Please design the pivot mount for the wheel rocker of an indoor robot. It stands on a 10 mm steel base plate and holds a 12 mm pin, level and crosswise, 36.5 mm above the plate.

The rocker is a bar 30 mm wide and 25 high, centred on the pin, with a 1 mm bush flange on each side. It runs 166 mm back from the pin and 35 ahead, and swings so that its rear drops 3.6 degrees or rises 6. From 20 mm ahead of the pin, it carries a plate wider than itself. The base plate ends 28 mm outboard of the rocker's middle, and has a caster opening from 25 mm ahead of the pin.

Worst load is 750 N up on the pin, as the whole body hangs from one side, with 180 N fore and aft from the motor. The drive wheel runs 56 mm outboard of the rocker's middle. The mount also sets the wheel's heading, which must return within 0.1 degree after service. We need 40 a year.

The loads are small. The wheel's offset puts up to 42 N m across the pin, so that one cheek of 8.9 mm takes up to 1.4 kN: about 14 MPa on its bore, which is little for aluminium. Heading and access decide the shape.

I saw it from square aluminium bar, 50 by 50 mm and 60 long, and mill one straight slot 32.2 mm wide. That leaves 0.2 mm beside the bush flanges. The slot's floor is 16 mm thick: it gives M8 threads two diameters, and leaves 8 mm under the level rocker and about 5 at the rear edge when the rocker drops.

The block reaches only 12 mm ahead of the pin, so it stays 8 mm clear of the wide plate, and 48 mm behind it. Two M8 screws come up from below. They hold the block down against the pull and the tilt, at most 2.4 kN between them, where each clamps with over 10. Two 5 mm dowels, 46 mm apart, set the heading; 0.05 mm of play at one of them is 0.06 degrees. Both cheeks are reamed in one pass, so that the pin lies true, and the slot's mouth is chamfered to let the rocker in.

CAD program (build123d, mm):

```python
"""Clevis."""

from functools import cache
from build123d import *

SIDES = (1, -1)  # the robot's left (+x), then its right
BASE = 10
LEAD_IN = 0.5
DOWEL_FIT = 4.97
BASE_Z = 31
CASTER_H = 90
ON_BASE = BASE_Z + BASE
SWING_BAR = (30, 25)
PIVOT_Z = CASTER_H - SWING_BAR[1] / 2
PIVOT_D, BUSH = 12, (14, 12, 20, 1)  # bush: outside, length, flange and its thickness
CLEVIS_GAP = SWING_BAR[0] + 2 * BUSH[3] + 0.2
CLEVIS_W, CLEVIS_H, CLEVIS_FLOOR, CLEVIS_ENDS = 50, 50, 16, (-12, 48)  # from the pivot
CLEVIS_HOLES, CLEVIS_DOWELS = [(0, 8), (0, 28)], [(0, -5), (0, 41)]


def rounded(corners, radii):
    """A polygon with a radius at each corner; 0 leaves it sharp."""
    with BuildSketch() as outline:
        with BuildLine():
            Polyline(*corners, close=True)
        make_face()
        for corner, radius in zip(corners, radii):
            if radius:
                fillet(outline.vertices().sort_by_distance(corner)[0], radius)
    return outline.sketch


FAR = 420  # longer than the part


def facing(point, normal):
    """A place on a face of the block: z is the normal, x is level."""
    return Plane(point, Vector(0, 0, 1).cross(Vector(normal)), normal)


def beyond(y, low, high, radius=0):
    """A rectangle from y[0] to y[1] across, and from low to high; here it is the slot, seen from the front."""
    return rounded([(y[0], low), (y[1], low), (y[1], high), (y[0], high)], [radius] * 4)


def drill(places, d, depth=FAR):
    with Locations(*places):
        Hole(d / 2, depth)


def bore_across(width, y, z, d):
    """A reamed bore along x, with a lead-in at each end."""
    with Locations(*[facing((s * width / 2, y, z), (s, 0, 0)) for s in SIDES]):
        CounterSinkHole(d / 2, d / 2 + LEAD_IN, counter_sink_angle=90)


@cache
def make_clevis():
    with BuildPart() as part:
        with BuildSketch(Plane.XZ.offset(-CLEVIS_ENDS[1])) as front:
            Rectangle(CLEVIS_W, CLEVIS_H, align=(Align.CENTER, Align.MIN))
            add(beyond((-CLEVIS_GAP / 2, CLEVIS_GAP / 2), CLEVIS_FLOOR, CLEVIS_H), mode=Mode.SUBTRACT)
            chamfer(front.vertices().filter_by(lambda corner: abs(corner.X) < CLEVIS_W / 2 - 1 and corner.Y > CLEVIS_H - 1), 2 * LEAD_IN)
        extrude(amount=CLEVIS_ENDS[1] - CLEVIS_ENDS[0])
        bore_across(CLEVIS_W, 0, PIVOT_Z - ON_BASE, PIVOT_D)
        drill(CLEVIS_HOLES, 8, CLEVIS_FLOOR)
        drill(CLEVIS_DOWELS, DOWEL_FIT, CLEVIS_FLOOR)  # the dowels set the wheel's heading
    return part.part


result = make_clevis()
```
